- Sits on the tip of an M4 clamp screw and presses on a busbar at up to 720 V, so that steel never touches the bar.
- Thrust: 190 N along the screw.
- It must stay on when the screw is backed out.
- Fully back, it must leave the busbar window clear. It then has 8.6 mm of length behind the window's edge, and the last 3 mm or so lie in a slot 7.7 mm wide at its narrowest.
- Flame rating V0, indoor switchboard.
- Each transformer has six: 36,000 a year.

The room behind the window's edge sets the outside. I make the cap 8.5 mm long and 7.4 mm across its ribs, so it enters the slot and backs clear of the window.

Its bore is 5 mm deep, which leaves 3.5 mm of solid plastic between screw and bar. The flat of the nose is about 4.9 mm across, so 190 N presses on it with 10 MPa, which polycarbonate carries easily.

To keep the cap on, the 4.2 mm bore has four pointed ribs that stand 0.2 mm into the screw's outline. They crush as the cap is pushed on, so small differences in screw or moulding don't matter and no glue is needed.

At this volume it is a simple injection moulding in clear V0 polycarbonate. The body tapers by 1 degree from the mouth, where the mould parts, and the nose has a 0.6 mm radius. Eight ribs run along the outside and stop 1.5 mm short of the nose.

The model, in FreeCAD:

```python
"""Tip cap."""

import math

import FreeCAD as App
import Part
from FreeCAD import Vector

DRAFT = 0.6
SNUG = 0.1
CRUSH, CRUSH_R = 0.2, 0.5  # the screw's tip is pressed between ribs that give by CRUSH
M4 = 4
CAP_D, CAP_L, CAP_BORE_L, CAP_RIBS, CAP_RIB, CAP_NOSE = 6.4, 8.5, 5, 8, 1.2, 1.5


def drafted(d, length, angle=DRAFT):
    """A round post of diameter d at its foot; it narrows toward the top by the draft."""
    return Part.makeCone(d / 2, d / 2 - length * math.tan(math.radians(angle)), length)


def polar(shape, count):
    """Copies of a shape, evenly spaced round the Z axis."""
    return [shape.rotated(Vector(0, 0, 0), Vector(0, 0, 1), i * 360 / count) for i in range(count)]


def crush_ribs(across, count, length):
    """Pointed ribs in a socket, round a part of this size."""
    x = across / 2 - CRUSH + CRUSH_R
    corners = [
        Vector(x + CRUSH_R * math.cos(math.radians(a)), CRUSH_R * math.sin(math.radians(a)), 0)
        for a in (180, 300, 60)
    ]
    rib = Part.Face(Part.makePolygon(corners + corners[:1])).extrude(Vector(0, 0, length))
    return polar(rib, count)


cap = drafted(CAP_D, CAP_L, angle=1)
cap = cap.makeFillet(0.6, [e for e in cap.Edges if abs(e.CenterOfMass.z - CAP_L) < 1e-6])

rib = drafted(CAP_RIB, CAP_L - CAP_NOSE).translated(Vector(CAP_D / 2 - SNUG, 0, 0))
cap = cap.fuse(polar(rib, CAP_RIBS)).removeSplitter()

bore = Part.makeCylinder(M4 / 2 + SNUG, CAP_BORE_L).cut(crush_ribs(M4, 4, CAP_BORE_L))
cap = cap.cut(bore)

result = cap
Part.show(result)
```
